In each clamp of a turning fixture an air cylinder travels with the slide that it moves, and this piece joins the two and carries the 750 N between them. From the middle of the slide's four M6 threads (30 mm across, 22 mm high), the cylinder's axis lies 65 mm to the side, with four M6 on a 40 mm square; its rod points out through the joint and has a 26 mm collar, which must pass at assembly. A 72 mm wide jaw rocks on the slide about a pivot 7 mm above that middle and 86.8 mm in from the joint face, its back 1.3 mm from that face and reaching 24 mm above the pivot, and has to be stopped at about 2° one way and 3.5° the other; 400 a year, half of them left-handed.

One flat plate does both jobs, joining and stopping. It is laser-cut from 8 mm S235, drilled in a jig and zinc-plated.

The cylinder's offset sets the thickness. At the slide's nearer screw holes, 50 mm from the rod, 750 N makes 37.5 Nm. Less the holes, the section is 42.8 x 8 mm, which gives 82 MPa; 5 mm plate would reach about 210 MPa, close to yield.

The plate is 56 mm high, from 35 mm below the pivot to 21 mm above it. Its lower edge meets the jaw's back after about 2°. The other way, the top edge of the jaw's back sinks to 19 mm above the pivot as it swings, and lands on the plate after about 3.5°. It extends to the jaw's outer edge, 36 mm from the middle.

A 28 mm hole passes the rod's collar. The plate is symmetrical top to bottom, so a half turn makes it fit the other hand.

The part in FreeCAD (millimetres):

```python
"""Jaw plate. Joins the cylinder to the slide, and stops the jaw both ways."""

import FreeCAD as App
import Part
from FreeCAD import Vector

M6_CLEAR = 6.6
JAW = (72, 105, 88)
CYLINDER = 56
CYLINDER_BOLTS = 40
ROD_OUT = 65
JAW_PLATE_T = 8
JAW_PLATE_BOLTS = (30, 22)


def corners(x, w, h=None):
    return [Vector(x + a * w / 2, b * (h or w) / 2, 0) for a, b in ((1, 1), (-1, 1), (-1, -1), (1, -1))]


def oblong(w, h, u=0, v=0, bevel=0):
    a, b = w / 2, h / 2
    points = [(a, bevel - b), (a, b - bevel), (a - bevel, b), (bevel - a, b),
              (-a, b - bevel), (-a, bevel - b), (bevel - a, -b), (a - bevel, -b)]
    points = [Vector(u + x, v + y, 0) for x, y in points]
    return Part.Face(Part.makePolygon(points + points[:1]))


length = (JAW[0] + CYLINDER) / 2 + ROD_OUT
blank = oblong(length, CYLINDER, u=(length - JAW[0]) / 2, bevel=3)
plate = blank.extrude(Vector(0, 0, JAW_PLATE_T))

rod = Part.makeCylinder(28 / 2, JAW_PLATE_T, Vector(ROD_OUT, 0, 0))
holes = [Part.makeCylinder(M6_CLEAR / 2, JAW_PLATE_T, hole)
         for hole in corners(0, *JAW_PLATE_BOLTS) + corners(ROD_OUT, CYLINDER_BOLTS)]

result = plate.cut([rod] + holes)
Part.show(result)
```
